A head slides up and down through the underside of a machine's hood. This part closes the hood around it and keeps fingers out of the drive space, which also holds mains parts. Datum: head axis x = y = 0, rear positive, bench z = 0.

- Head casing: 136 x 90 mm, corners R4, 100 mm tall; its lower edge travels from z = 157 to 257. No contact, and no finger may get over the inner edge at any height.
- Hood floor: underside at z = 253 where it meets the column face (y = 75), rising 3° forwards. Its opening is 224 mm wide and runs from y = -66.5 to the column.
- Column: 252 mm wide; M4 screws come through from behind at x = ±104, z = 250.5.
- Moving plates behind and beside the casing come down to z = 262.
- Load: a hand leaning on it. Wiped with ethanol.
- 120 a year.

Fingers and fire decide this part. It is printed solid in flame-retardant ABS, standing on its floor, then filled and painted; 120 a year would not repay a mould.

The opening is 140 x 94 mm, 2 mm clear of the casing all round. A 3 mm collar rises from it to z = 259. With the head fully up, the casing's lower edge is at 257, still 2 mm inside the collar, so there is no lip to reach over. The collar stays 3 mm below the moving plates.

The floor is 3 mm thick at z = 242.5. The body is 231 mm wide and laps the hood's opening by 3.5 mm each side, with a 0.3 mm seam below the sloping hood. Ears continue to the column's edges. The front leans out 30°, and its upper edge is cut back 0.4 mm to a small land, because a printed bead can't form a sharp edge. Two webbed bosses take M4 inserts.

The model, in OpenSCAD:

```openscad
// Skirt.

$fn = 96;

eps = 0.01;
far = 200;

INSERT_D = 5;  // M4 insert
INSERT_L = 8;
Z_UP = 40;
BODY_W = 252;
UPRIGHT_Y = 75;
WALL = 3;
SEAM = 0.3;
HOOD_Z = 253;
HOOD_RISE = 3;
BOSS_S = 12;  // for the inserts that take the screws from behind the upright
BOSS_L = 14;
SKIRT_W = 231;
SKIRT_Z = 242.5;
SKIRT_FRONT = -60.5;
SKIRT_LEAN = 30;
SKIRT_R = 10;
SKIRT_GAP = 2;
SKIRT_LAND = 0.4;
SKIRT_SCREWS = [[-104, 250.5], [104, 250.5]];
HEAD_Z = 217;
CASING_L = 136;
CASING_W = 90;
CASING_R = 4;
COLLAR_TOP = HEAD_Z + Z_UP + 2;  // the casing never leaves the skirt's collar, so no finger gets over its lip

opening = [CASING_L + 2 * SKIRT_GAP, CASING_W + 2 * SKIRT_GAP, CASING_R + SKIRT_GAP];

function hood_bottom(y) = HOOD_Z + (UPRIGHT_Y - y) * tan(HOOD_RISE);

// The lip's sharp edge, where the leaning front meets the hood's floor
lip_h = (hood_bottom(SKIRT_FRONT) - SEAM - SKIRT_Z) / (1 - tan(SKIRT_LEAN) * tan(HOOD_RISE));
lip_y = SKIRT_FRONT - lip_h * tan(SKIRT_LEAN);

// A box between two values on each axis.
module block(x, y, z) {
    translate([min(x), min(y), min(z)])
        cube([abs(x[1] - x[0]), abs(y[1] - y[0]), abs(z[1] - z[0])]);
}

module rounded_rectangle(length, width, radius) {
    offset(r = radius)
        square([length - 2 * radius, width - 2 * radius], center = true);
}

// All that lies under the hood's rising floor, moved up by lift, and behind the front.
module under_hood(lift, front) {
    rotate([90, 0, 90])
        linear_extrude(2 * far, center = true)
            polygon([
                [front, 0],
                [far, 0],
                [far, hood_bottom(far) + lift],
                [front, hood_bottom(front) + lift]
            ]);
}

// A body between a flat rear and a leaning front with rounded edges.
module skirt_body(inset) {
    width = SKIRT_W - 2 * inset;
    radius = SKIRT_R - inset;
    front = SKIRT_FRONT - inset * tan(SKIRT_LEAN) + inset / cos(SKIRT_LEAN);
    intersection() {
        block([-far, far], [-far, UPRIGHT_Y + inset], [SKIRT_Z + inset, SKIRT_Z + inset + 40]);
        translate([0, front, SKIRT_Z + inset])
            rotate([SKIRT_LEAN, 0, 0])
                linear_extrude(2 * far, center = true)
                    hull() {
                        for (side = [-1, 1])
                            translate([side * (width / 2 - radius), radius])
                                circle(radius);
                        translate([-width / 2, radius])
                            square([width, 300]);
                    }
    }
}

module shell() {
    intersection() {
        union() {
            difference() {
                union() {
                    skirt_body(0);
                    // ears out to the column's edges
                    block([-BODY_W / 2, BODY_W / 2], [UPRIGHT_Y - WALL, UPRIGHT_Y], [SKIRT_Z, HOOD_Z + WALL]);
                }
                skirt_body(WALL);
            }
            // webs from the bosses to the sides
            for (s = SKIRT_SCREWS)
                block([s[0], sign(s[0]) * (SKIRT_W / 2 - 1)],
                      [UPRIGHT_Y - BOSS_L, UPRIGHT_Y],
                      [SKIRT_Z + 1, HOOD_Z + WALL]);
        }
        under_hood(-SEAM, lip_y + SKIRT_LAND);  // a bead can't lay the lip's sharp edge
    }
}

difference() {
    union() {
        shell();
        // collar
        translate([0, 0, SKIRT_Z + 1])
            linear_extrude(COLLAR_TOP - SKIRT_Z - 1)
                rounded_rectangle(opening[0] + 2 * WALL, opening[1] + 2 * WALL, opening[2] + WALL);
        // bosses
        for (s = SKIRT_SCREWS)
            block([s[0] - BOSS_S / 2, s[0] + BOSS_S / 2],
                  [UPRIGHT_Y - BOSS_L, UPRIGHT_Y],
                  [s[1] - BOSS_S / 2, s[1] + BOSS_S / 2]);
    }
    // opening for the casing
    translate([0, 0, SKIRT_Z - eps])
        linear_extrude(COLLAR_TOP - SKIRT_Z + 2 * eps)
            rounded_rectangle(opening[0], opening[1], opening[2]);
    // insert holes
    for (s = SKIRT_SCREWS)
        translate([s[0], UPRIGHT_Y + eps, s[1]])
            rotate([90, 0, 0])
                cylinder(d = INSERT_D, h = INSERT_L + 2 + eps);
}
```
